Two upright posts carry a tilting mirror between them, and this piece ties them together near the floor.

- The posts' inner faces are 248 mm apart. Each has a round-ended mortise 42.2 mm high, 8.2 mm wide and 16 mm deep, centred 138 mm above the floor.
- The mirror's frame swings above. Its lowest point comes to 189 mm above the floor, and more than 20 mm must stay free beneath it for fingers.
- Worst load: a sideways push of 50 N at the pivots, 677 mm up, which is about what tips the mirror with a hand leaning on it. The feet are free to roll, so this piece alone keeps the sides square.
- Indoors, in view, dark polished finish.
- 200 a year.

The push makes 50 × 677 / 2 = 17 N m at each end, so height counts for more than thickness. I use a cherry rail 50 mm high and 18 mm thick. Centred at 138 mm, its top is at 163 mm, which leaves 26 mm under the swinging frame.

The tenons are 42 × 8 mm with round edges, so they fill the routed mortises without any squaring by chisel. They are 15 mm long, 1 mm short of the bottom, for glue. The 17 N m gives about 8 MPa in the tenon, ignoring the shoulders, which stand 4 mm proud above and below and 5 mm on each side. They also set the 248 mm between the posts.

The rail is sawn from planed stock. Its long edges are eased to 2 mm lying flat, and each tenon is routed with the rail on end.

CAD program (CadQuery, mm):

```python
"""Stretcher, lying on its side: y is up in the stand, and the origin is its middle, 138 mm above the floor."""

import cadquery as cq

EASE = 2  # radius of eased edges
STRETCHER_H = 50
STRETCHER_T = 18
STUB_W, STUB_T, STUB_L = 42, 8, 15  # its round-edged tenons
FRAME_W = 240
BRACKET_T = 2
FRAME_PLAY = 1
FLANGE_T = 1
CHEEK = FRAME_W / 2 + FRAME_PLAY + BRACKET_T
INSIDE = CHEEK + FLANGE_T

stretcher = (
    cq.Workplane("XY")
    .box(2 * INSIDE, STRETCHER_H, STRETCHER_T)
    .edges("|X")
    .fillet(EASE)
)
stubs = (
    cq.Workplane("YZ")
    .slot2D(STUB_W, STUB_T)
    .extrude(INSIDE + STUB_L, both=True)
)

result = stretcher.union(stubs)
```
